Three stainless tray segments form a round platform on a robot, and where two meet, each must help to carry the other. One of these pieces sits under each straight edge, two to a seam, 120 a year in all. Distances are from the platform's centre and down from the sheet's underside. The sheets stop 0.5 mm short of the seam plane. A rim, 13 mm deep, runs round the outside with its inner face at 218 mm. The worst load is 100 N on a segment's outer corner, about 200 mm out. The segments are mounted singly and must be joined afterwards from below with hand tools, although welding may leave them some tenths of a millimetre out of line.

Depth gives the stiffness, so the rib is an upright plate: 2 mm thick, 26 mm deep, from 50 to 217.9 mm out. If one rib had to carry the whole corner load alone over 150 mm, it would see 15 N m / 225 mm³ = 67 MPa, which 304 bears easily. Stainless also welds directly to the sheet.

Over the last 18 mm the lower edge rises to 13 mm, so the end stays hidden behind the rim.

Two 5.4 mm holes, 125 and 195 mm out and 19 mm down, join it to its neighbour. In one rib of a pair they take press nuts for M4; in the other they are clearance holes, with 0.7 mm of play each way for the welds' error. One laser-cut shape thus serves both sides of the seam.

CAD program (CadQuery, mm):

```python
"""Seam rib. Welded under each edge of a segment and screwed to its neighbour's, so that the three segments carry as one disc.
Drawn lying flat: x runs outward from the platform's centre, y upward from the sheet's underside."""

import cadquery as cq

CLINCH = {3: dict(hole=4.2, d=6.3, high=1.5), 4: dict(hole=5.4, d=7.9, high=2), 6: dict(hole=8.7, d=11, high=4)}  # self-clinching nuts
PLATFORM_R = 220
PLATFORM_T = 2
RIM_H = 13
SEAM_RIB, SEAM_RIB_TAPER, SEAM_SCREWS, SEAM_SCREW_Z = (50, 26), 18, (125, 195), -19     # under each edge: from, depth

(start, depth), end = SEAM_RIB, PLATFORM_R - PLATFORM_T - 0.1
result = (
    cq.Workplane("XY")
    .polyline([(start, 0), (start, -depth), (end - SEAM_RIB_TAPER, -depth), (end, -RIM_H), (end, 0)])
    .close()
    .extrude(PLATFORM_T)
    .cut(
        cq.Workplane("XY")
        .pushPoints([(r, SEAM_SCREW_Z) for r in SEAM_SCREWS])
        .circle(CLINCH[4]["hole"] / 2)
        .extrude(PLATFORM_T)
    )
)
```
